The nozzle of a laser welding head is screwed together from several aluminium pieces. This one couples the upper tube to the cone below it.

With the tube's shoulder as datum, the cone's shoulder must come 26 mm lower. Both neighbours have a spigot, 10 mm long, that points into your part: first a relief at the shoulder, 2 mm long and 20.4 mm across, then 8 mm of M22 x 1 male thread. The tube's shoulder is 28 mm across, the cone's 25 mm. The beam needs a free radius of 7 mm.

The nozzle gets warm from the weld and catches spatter. Operators take it apart often, and it must not seize. If it runs into the work, expect 100 N sideways at the tip, 87 mm below the cone's shoulder. The number is 200 a year.

Aluminium threads on aluminium tend to seize, above all when warm and often undone. The coupling is therefore brass, C360, which runs well against both neighbours and turns and taps easily.

It is a plain sleeve, 26 mm long, so its two faces set the distance between the shoulders. One M22 x 1 thread goes right through. The two spigots take 20 mm of it and leave 6 mm between them, so they can't meet before the shoulders do. It also fits either way up.

The outside is 27 mm, a little inside the tube's shoulder. The wall over the thread is 2.5 mm. A knock of 100 N at the tip gives 100 x 113 = 11,300 N·mm at the upper face. On a section modulus of 1,080 mm³ that is 10 MPa. The outer edges are broken by 0.5 mm for the fingers.

The part in CadQuery (millimetres):

```python
"""Nozzle ring."""

import cadquery as cq

NOZZLE_LS = (29, 26, 63, 24)
RING_THREAD = 22


def turned(profile):
    """Revolves (radius, z) points about z."""
    return cq.Workplane("XZ").polyline(profile).close().revolve(360, (0, 0, 0), (0, 1, 0))


NOZZLE_RING = [(RING_THREAD / 2, 0), (13, 0), (13.5, -0.5), (13.5, 0.5 - NOZZLE_LS[1]), (13, -NOZZLE_LS[1]), (RING_THREAD / 2, -NOZZLE_LS[1])]

result = turned(NOZZLE_RING)
```
